Design the sliding block that presses two syringe plungers. Datum: deck level, middle of the pressing face; x points away from the syringes.

- Plungers at y = ±32, up to 48 mm high; one may take all 209 N.
- It slides on 5.95 mm rods at y = ±47.5, z = 11.5, in bronze bushes 10 mm across: one flanged, 8 mm deep under a 2 mm rim, and one plain, 6 mm long, per rod.
- A 9.5 mm screw passes at y = 0, z = 25.5.
- A 14.9 mm round nut, its ends chamfered 1 mm, crosses it at x = 12.5, entering from +y. Its inner end rests at y = -35 and must stop after moving 2.5 mm further in.
- A plate's 2 mm ears, 12 mm high with their tops at z = 51, lie 110.3 mm apart inside, held by M4 screws at x = 7.5, z = 45.

Every millimetre of length costs stroke; 30 is the limit. 400 a year.

Length is the trade-off: short for stroke, long against skew. At 25 mm the bush centres on each rod are 17 mm apart. One loaded plunger makes 209 × √(32² + 23²) = 8.2 N·m, so each bush carries about 240 N.

I mill it from acetal, 114 mm wide and 1.5 mm clear of the deck. The bushes press into 9.9 mm bores, and a 1.5 mm lip at the rear keeps the plain ones in.

The nut's 15 mm cross bore leaves 5 mm of wall before and behind it, and 1.5 mm above the one bush bore that it crosses. It ends at y = -37.5, which is the nut's stop.

The upper sides step in by 2 mm, so the plate's ears lie almost flush. Small rebates at the front corners clear the plate's bends. The M4 threads are 12 mm deep, since users tighten them often.

The part in CadQuery (millimetres):

```python
"""Pusher. Origin: at deck height, in the middle of the face that pushes the plungers."""

import cadquery as cq

BACK = -57
DRIVE_H = 51
THUMB_TAP = 12
TAP_RUNOUT = 2
TAP_DRILL = {3: 2.5, 4: 3.3}
LEAD_IN = 0.4
ROD_Y = 47.5
ROD_Z = 11.5
BUSH_D = 10
BUSH_SEAT = BUSH_D - 0.1  # 1 % of strain in the acetal
SCREW_Z = 25.5
PUSHER_L = 25
PUSHER_LOW = 1.5
PUSHER_BEVEL = 4
EAR_STEP = 2
EAR_STEP_H = 13
REBATE_R, REBATE_DEPTH = 1.5, 1  # room for the plate's bends
SCREW_CLEAR_D, ROD_CLEAR_D, BUSH_LIP = 10.5, 7, 1.5  # the lip keeps the rear bushes in
NUT_D = 15
NUT_TAIL = 35
RELEASE = 2.5
NUT_DRILL = 14.5
NUT_BORE_L = NUT_TAIL + RELEASE - BACK
REAM_SHORT = 0.5
THUMB_AT = (7.5, 45)


def tapped(at, d, depth):
    """What drill and tap take out of a blind hole."""
    hole = at.circle(d / 2).extrude(depth)
    return hole.union(at.circle(TAP_DRILL[d] / 2).extrude(depth + TAP_RUNOUT))


side, step = -BACK, -BACK - EAR_STEP
half = [(side - PUSHER_BEVEL, PUSHER_LOW), (side, PUSHER_LOW + PUSHER_BEVEL), (side, DRIVE_H - EAR_STEP_H), (step, DRIVE_H - EAR_STEP_H),
        (step, DRIVE_H + EAR_STEP - PUSHER_BEVEL), (side - PUSHER_BEVEL, DRIVE_H)]
rods = [(-ROD_Y, ROD_Z), (ROD_Y, ROD_Z)]

pusher = (
    cq.Workplane("YZ")
    .polyline(half + [(-y, z) for y, z in half[::-1]]).close()
    .pushPoints(rods).circle(ROD_CLEAR_D / 2)
    .pushPoints([(0, SCREW_Z)]).circle(SCREW_CLEAR_D / 2)
    .extrude(PUSHER_L)
)

# reamed blind bores with their lead-in
bush = cq.Workplane("YZ").pushPoints(rods).circle(BUSH_SEAT / 2).extrude(PUSHER_L - BUSH_LIP)
pusher = pusher.cut(bush)
pusher = pusher.faces("<X").edges(cq.selectors.RadiusNthSelector(0)).chamfer(LEAD_IN)

rebate = (
    cq.Workplane("XZ", origin=(0, step, DRIVE_H))
    .slot2D(2 * EAR_STEP_H, 2 * REBATE_R, 90)
    .extrude(REBATE_DEPTH, both=True)
)
pusher = pusher.cut(rebate).cut(rebate.mirror("XZ"))

nut = cq.Workplane("XZ", origin=(PUSHER_L / 2, side, SCREW_Z))
pusher = pusher.cut(nut.circle(NUT_DRILL / 2).extrude(NUT_BORE_L))
pusher = pusher.cut(nut.circle(NUT_D / 2).extrude(NUT_BORE_L - REAM_SHORT))

m4 = tapped(cq.Workplane("XZ", origin=(THUMB_AT[0], step, THUMB_AT[1])), 4, THUMB_TAP)
pusher = pusher.cut(m4).cut(m4.mirror("XZ"))

result = pusher
```
